This fitting joins three tubes on the right side of a leg support and clamps the one that sets the leg's length.

Datum: the end of the calf tube, on its axis; "forward" is toward the foot.
- Calf tube: 20 mm, coming from behind. It has a 4 mm pin hole on its inboard side, 43 mm back.
- Bow tube: 16 mm. Its axis crosses the calf tube's 35 mm back and drops forward at 35 degrees. It begins 32 mm from the crossing, with a 4.1 mm rivet hole outboard at 52 mm.
- Inner tube: 15.9 mm, sliding forward out of the calf tube. It is locked by an M5 hexagon bolt, 8 mm across flats, with a hand knob outboard.
- The ankle hub must stop against the fitting 26 mm forward.
- Loads: 25 N m of bending from the inner tube and 220 N along it; 25 N m from the bow.
- 2,000 a year, wiped with disinfectant.

Three bores on two axes, a clamp and a bolt seat in one piece call for a casting. At 2,000 a year a gravity die in A356 pays, and the bores are machined afterwards for fit.

The sleeve takes 51 mm of calf tube in a 20.1 mm bore. One degree of draft thins its wall from 3.4 to 2.6 mm. The branch is 23 mm across and holds 30 mm of bow tube; 25 N m on its 907 mm³ section gives 28 MPa. A 2.5 mm blend softens the joint between them.

The collar is 26 mm long, so its end face is the hub's stop. It is bored to 16 mm and slit along its top, with a hexagon pocket that keeps the bolt from turning.

A slit right across the collar would leave both jaws weak under the tube's bending. The 1.5 mm cross slit therefore frees only the outboard jaw, and the rest stays one with the sleeve.

CAD program (CadQuery, mm):

```python
"""Right Y fitting. The origin is on the calf tube's axis, 289 behind the tube's end; -y is forward, +x outboard and +z up."""

from math import cos, radians, sin, tan
import cadquery as cq

OUTER_D, INNER_D = 20, 16
BOW_ROOT = 254
BOW_ANGLE = 35
BOW_START = 32
SLEEVE_D = 27
COLLAR_D = 24
COLLAR_BORE = 16
SLIT = 2
FITTING_COLLAR_L = 26  # the ankle hub stops on it before the ankle knob reaches the length knob
CROSS_SLIT, CROSS_SLIT_FLOOR, CROSS_SLIT_ANGLE = (3.5, 5), 3, 25  # from and to along the collar, its floor off the axis, and its way up from outboard
PINCH_Y, PINCH_Z, PINCH_R, PINCH_U, PINCH_SEAT = 13, 16, 7.3, 8.5, 5
FITTING_START = 238
CALF_TUBE_END = 289
BRANCH_L = 62
FITTING_PIN_Y = -FITTING_START - 8
CLAMP_PIN_D = 4
DRAFT, LEAD_IN = 1, 0.4
X = cq.Vector(1, 0, 0)
Y = cq.Vector(0, 1, 0)
BOW_WAY = cq.Vector(0, -cos(radians(BOW_ANGLE)), -sin(radians(BOW_ANGLE)))


def rod(start, toward, d, length, draft=0):
    """A round bar or hole; with draft it narrows away from its start."""
    if draft:
        solid = cq.Solid.makeCone(d / 2, d / 2 - length * tan(radians(draft)), length, cq.Vector(start), toward)
    else:
        solid = cq.Solid.makeCylinder(d / 2, length, cq.Vector(start), toward)
    return cq.Workplane(obj=solid)


def lead_in(mouth, inward, d, size=LEAD_IN):
    """The chamfer at the mouth of a bore."""
    return cq.Workplane(obj=cq.Solid.makeCone(d / 2 + size, d / 2, size, cq.Vector(mouth), inward))


BOW_RIVET = BRANCH_L - 10


def collar_slit(y, length):
    return (
        cq.Workplane("XZ", origin=(0, y - sum(CROSS_SLIT) / 2, 0))
        .center(0, PINCH_Z)
        .rect(SLIT, 2 * PINCH_Z)
        .extrude(length, taper=-DRAFT)
    )


def cross_slit(y):
    near, far = CROSS_SLIT
    return (
        cq.Workplane("XY")
        .box(COLLAR_D - CROSS_SLIT_FLOOR, far - near, 2 * COLLAR_D)
        .translate(((CROSS_SLIT_FLOOR + COLLAR_D) / 2, y - (near + far) / 2, 0))
        .rotate((0, 0, 0), (0, 1, 0), -CROSS_SLIT_ANGLE)
    )


def pinch_collar(body, y, length):
    """A slit collar on an inner tube, from y on; an M5 hexagon bolt and its knob at +x draw it shut."""
    middle, top, corner = y - PINCH_Y, PINCH_Z + PINCH_R, PINCH_R - 0.1
    lug = (
        cq.Workplane("YZ")
        .moveTo(middle - PINCH_R, 0)
        .lineTo(middle + PINCH_R, 0)
        .lineTo(middle + PINCH_R, top - corner)
        .tangentArcPoint((-corner, corner), relative=True)
        .lineTo(middle - PINCH_R + corner, top)
        .tangentArcPoint((-corner, -corner), relative=True)
        .close()
        .extrude(PINCH_U, taper=DRAFT)
        .mirror("YZ", union=True)
    )
    pocket = (
        cq.Workplane(cq.Plane(origin=(-PINCH_SEAT, middle, PINCH_Z), xDir=(0, 1, 0), normal=(-1, 0, 0)))
        .polygon(6, 2 * 4.1 / cos(radians(30)))
        .extrude(4, taper=-DRAFT)
    )
    return (
        body.union(rod((0, y, 0), -Y, COLLAR_D, length))
        .union(lug)
        .cut(rod((0, y, 0), -Y, COLLAR_BORE, length))
        .cut(collar_slit(y, length))
        .cut(rod((-PINCH_U, middle, PINCH_Z), X, 5.5, 2 * PINCH_U))
        .cut(pocket)
    )


BRANCH_ROOT, BRANCH_D, BRANCH_FLOOR, BRANCH_BLEND = cq.Vector(0, -BOW_ROOT, 0), 23, BOW_START - 0.3, 2.5


def y_fitting_body():
    """The fitting before its sockets are drilled."""
    body = (
        rod(BRANCH_ROOT, BOW_WAY, BRANCH_D, BRANCH_L)
        .edges("<Z")
        .chamfer(2.5)
        .union(rod((0, -FITTING_START, 0), -Y, SLEEVE_D, CALF_TUBE_END + FITTING_COLLAR_L - FITTING_START, draft=DRAFT))
        .edges("%BSPLINE")
        .fillet(BRANCH_BLEND)
        .union(rod(BRANCH_ROOT + BOW_WAY * BOW_RIVET + X * 9, X, 9, 3, draft=DRAFT))
    )
    return pinch_collar(body, -CALF_TUBE_END, FITTING_COLLAR_L)


def make_y_fitting_right():
    return (
        y_fitting_body()
        .cut(rod((0, -FITTING_START, 0), -Y, OUTER_D + 0.1, CALF_TUBE_END - FITTING_START))
        .cut(rod(BRANCH_ROOT + BOW_WAY * BRANCH_FLOOR, BOW_WAY, INNER_D + 0.1, BRANCH_L))
        .cut(lead_in((0, -FITTING_START, 0), -Y, OUTER_D + 0.1))
        .cut(lead_in(BRANCH_ROOT + BOW_WAY * BRANCH_L, -BOW_WAY, INNER_D + 0.1))
        .cut(rod(BRANCH_ROOT + BOW_WAY * BOW_RIVET, X, 4.1, SLEEVE_D))
        .cut(rod((0, FITTING_PIN_Y, 0), -X, CLAMP_PIN_D, SLEEVE_D))
        .cut(cross_slit(-CALF_TUBE_END))
    )


result = make_y_fitting_right()
```
